- Stiffens the overhanging edge of a bolted joint that carries a rock hammer.
- Datum: the line where an upright cheek's outer face meets the top of a level joint plate, at 90°.
- Joint plate: 25 mm thick, reaching 79 mm out from the cheek.
- Bolts: M24, 44 mm out from the cheek and 120 mm apart, with 44 mm washers. The rib stands midway between two of them.
- Pin collars and a strap between them stick out of the cheek. Above the rib they begin about 129 mm over the plate.
- Load: the two bolts beside the rib pull with about 104 and 35 kN when the tool is pressed sideways as hard as the arm can.
- Constant hammer vibration.
- 160 a year.

The bolts pull 44 mm away from the cheek: 139 kN x 0.044 m = 6.1 kNm. The 215 mm or so of joint plate that these two bolts load would alone bend at about 270 MPa, so a rib ties it to the cheek.

The rib is laser cut from 12 mm S355 and welded along both edges. It is 85 mm high at the cheek. On so short an overhang only about 10 mm of plate on each side of it works with it as a flange. That T-section has some 30,000 mm³, so even if it took the whole moment, the stress at its top would be about 203 MPa, under the 355 MPa at which S355 yields. It also ends about 44 mm below the strap.

Its foot is 48 mm long, just past the bolt line, so the support reaches as far as the pull. At 12 mm thick it leaves 32 mm to each washer for a spanner. The sloping edge removes metal where the bending fades out, and both ends stay 12 mm wide so that the weld can turn round them.

The part in build123d (millimetres):

```python
"""Bracket rib, drawn lying flat: X runs out from the cheek, Y up from the joint plate, and Z through the thickness."""

import math
from build123d import *

JOINT_RIB_T = 12
JOINT_RIB_W = 48
BRACKET_RIB_H = 85


def flat(corner):
    return Vector(*tuple(corner)[:2])


def rounded(points, radii, closed=False):
    """Straights through the points, with an arc at each that has a radius."""
    ends, edges = [], []
    for i, (point, radius) in enumerate(zip(points, radii)):
        if not radius:
            ends.append((point, point))
            continue
        back, on = (points[i - 1] - point).normalized(), (points[(i + 1) % len(points)] - point).normalized()
        half = math.acos(back.dot(on)) / 2
        ends.append((point + back * (radius / math.tan(half)), point + on * (radius / math.tan(half))))
        middle = point + (back + on).normalized() * (radius / math.sin(half) - radius)
        edges.append(Edge.make_three_point_arc(ends[-1][0], middle, ends[-1][1]))
    edges += [Edge.make_line(a[1], b[0]) for a, b in zip(ends, ends[1:] + ends[:closed])]
    return Wire.combine(edges)[0]


def outline(corners):
    face = Face(rounded([flat(c) for c in corners], [sum(c[2:]) for c in corners], closed=True))
    return face if face.normal_at().Z > 0 else -face


height = BRACKET_RIB_H
corners = [(0, 0), (JOINT_RIB_W, 0), (JOINT_RIB_W, JOINT_RIB_T), (JOINT_RIB_T, height), (0, height)]
thickness = JOINT_RIB_T

with BuildPart() as plate:
    extrude(outline(corners), thickness)

result = plate.part
```
